- Turns the turret of a desktop robot arm by belt, and carries it on its thrust bearing.
- Datum: the turning axis, desk at z = 0. x turns with the turret, and points to the belt's 20-tooth pulley in the middle of the swing.
- Turret floor at z = 65, with four M3 screws coming down at (±8, ±15) to z = 57.
- Thrust bearing 25 x 42 mm, top at z = 56. A 6 mm bolt passes through the axis and centres the turret in two radial ball bearings in the stand.
- GT2 belt, 6 mm wide, centred on z = 57, from a 20-tooth pulley 38.3 mm away; reduction 4.5 to 1; 1.06 N m at most.
- Below: the stand's rim at z = 52, with a stop lug opposite the 20-tooth pulley, 22 to 25.5 mm out, 24 degrees wide, up to z = 55.5. It must stop the turret 93 degrees to each side.
- A home switch's lever on the stand, 35 to 38 mm out with its tip at z = 63.5, must be pressed when the turret has turned 90 degrees clockwise from the middle. Seen from above, the lever lies 43 degrees anticlockwise from the 20-tooth pulley.
- Steady clamping of 130 N. 200 a year.

The reduction fixes 90 teeth. The body fills the height from z = 53 to the turret's floor, 12 mm, which covers the belt with 1 mm to spare below it.

A recess 3 mm deep takes the thrust bearing's upper washer, and a 24.6 mm spigot enters its bore. The same recess widens to a radius of 26 mm over 105 degrees to each side; its ends meet the stop lug after 93 degrees. About 1.6 mm of wall is left behind the tooth gaps.

Four M3 lock nuts sit in pockets that open into the recess. The bearing's washer covers them, so they can't drop out.

The cam for the home switch stands out beyond the teeth, but only in the top 4 mm, 1 mm above the belt.

Printed in PLA, top face down, so the teeth stand upright and each layer draws the whole tooth outline.

CAD program (FreeCAD, mm):

```python
"""Base pulley. Its underside is z = 0, 53 mm above the desk."""

import math
import FreeCAD as App
import Part
from FreeCAD import Vector

STAND_ANGLE = 47              # from x to the belt's motor in the pose drawn, seen from above; it only sets where the tooth gaps fall
BASE_STOP = 93
AXLE_HOLE = 6.1
M3_HOLE = 3.4
NUT_ROOM = 0.2                # over a nut's flats
LEAD_IN = 0.4
THRUST_ROOM = 0.4             # round the thrust bearing's washers, which the balls centre
THRUST_BORE, THRUST_D, THRUST_H = 25, 42, 11       # 51105
NUTS = {3: (5.5, 2.4), 4: (7, 3.2), 5: (8, 4.7), 6: (10, 5.2)}  # across flats, height
SWITCH_TRIP = 7.2
BELT_PITCH = 2
PITCH_LINE = 0.254            # above the pulleys' tips
BIG_TEETH = 90
THRUST_Z = 45
BASE_PULLEY_Z = 53
BASE_SWITCH = (35, 28, 55.5)
BASE_SCREW = (8, 15)
BASE_NUT_SINK = 5.6
STOP_LUG_R = 25.5
STOP_LUG_HALF = 12
FLOOR_Z = 65
SIDES = (-1, 1)


def polar(r, angle):
    return r * math.cos(math.radians(angle)), r * math.sin(math.radians(angle))


BASE_SCREWS = [Vector(a * BASE_SCREW[0], b * BASE_SCREW[1], 0) for a in SIDES for b in SIDES]


def prism(points, low, high):
    """A polygon, from low to high along z."""
    corners = [Vector(x, y, low) for x, y in points]
    outline = Part.Face(Part.makePolygon(corners + corners[:1]))
    return outline.extrude(Vector(0, 0, high - low))


def bore(at, d, depth, lead=0):
    """A hole from a point down -z."""
    hole = Part.makeCylinder(d / 2, depth - lead, at - Vector(0, 0, depth))
    if lead:
        hole = hole.fuse(Part.makeCone(d / 2, d / 2 + lead, lead, at - Vector(0, 0, lead)))
    return hole


def nut_pocket(at, size, depth):
    """A hexagonal pocket from a point up z."""
    corners = [polar((NUTS[size][0] + NUT_ROOM) / math.sqrt(3), 30 + 60 * k) for k in range(6)]
    return prism(corners, 0, depth).translated(at)


def sector(radii, heights, middle, half):
    """Part of a ring about z."""
    base, height = Vector(0, 0, heights[0]), heights[1] - heights[0]
    wedge = Part.makeCylinder(radii[1], height, base, Vector(0, 0, 1), 2 * half)
    ring = wedge.cut(Part.makeCylinder(radii[0], height, base))
    return ring.rotated(Vector(0, 0, 0), Vector(0, 0, 1), middle - half)


def toothed_disc(teeth, phase=0):
    """The outline of a GT2 pulley."""
    tips = teeth * BELT_PITCH / math.tau - PITCH_LINE
    centre, gap = tips - 0.17, 0.6
    step = 360 / teeth
    # half the angle that a gap takes out of the tip circle
    half = math.degrees(math.acos((tips**2 + centre**2 - gap**2) / (2 * tips * centre)))
    edges = []
    for k in range(teeth):
        angle = phase + k * step
        start = Vector(*polar(tips, angle - half), 0)
        root = Vector(*polar(centre - gap, angle), 0)
        end = Vector(*polar(tips, angle + half), 0)
        tip = Vector(*polar(tips, angle + step / 2), 0)
        following = Vector(*polar(tips, angle + step - half), 0)
        edges.append(Part.Arc(start, root, end).toShape())
        edges.append(Part.Arc(end, tip, following).toShape())
    return Part.Face(Part.Wire(edges))


top, seat = FLOOR_Z - BASE_PULLEY_Z, THRUST_Z + THRUST_H - BASE_PULLEY_Z
cam = BASE_SWITCH[0] - SWITCH_TRIP

pulley = toothed_disc(BIG_TEETH, (STAND_ANGLE + 180) % (360 / BIG_TEETH)).extrude(Vector(0, 0, top))
pulley = pulley.fuse(prism([(-15, 18), (-21, cam), (-28, cam), (-28, cam - 5), (-23, 11)], top - 4, top))  # cam of the home switch
pulley = pulley.removeSplitter()

# recess and spigot for the thrust bearing
spigot = (THRUST_BORE - THRUST_ROOM) / 2
recess = Part.makeCylinder(THRUST_D / 2 + 0.5, seat)
recess = recess.cut(Part.makeCone(spigot - LEAD_IN, spigot, LEAD_IN))
recess = recess.cut(Part.makeCylinder(spigot, seat - LEAD_IN, Vector(0, 0, LEAD_IN)))
pulley = pulley.cut(recess)
pulley = pulley.cut(sector((THRUST_D / 2, STOP_LUG_R + 0.5), (0, seat), 180, BASE_STOP + STOP_LUG_HALF))  # for the stand's stop lug

pulley = pulley.cut(bore(Vector(0, 0, top), AXLE_HOLE, top, LEAD_IN))
for p in BASE_SCREWS:
    pulley = pulley.cut(bore(p + Vector(0, 0, top), M3_HOLE, top - seat))
    pulley = pulley.cut(nut_pocket(p + Vector(0, 0, seat), 3, BASE_NUT_SINK))

result = pulley.removeSplitter()
Part.show(result)
```
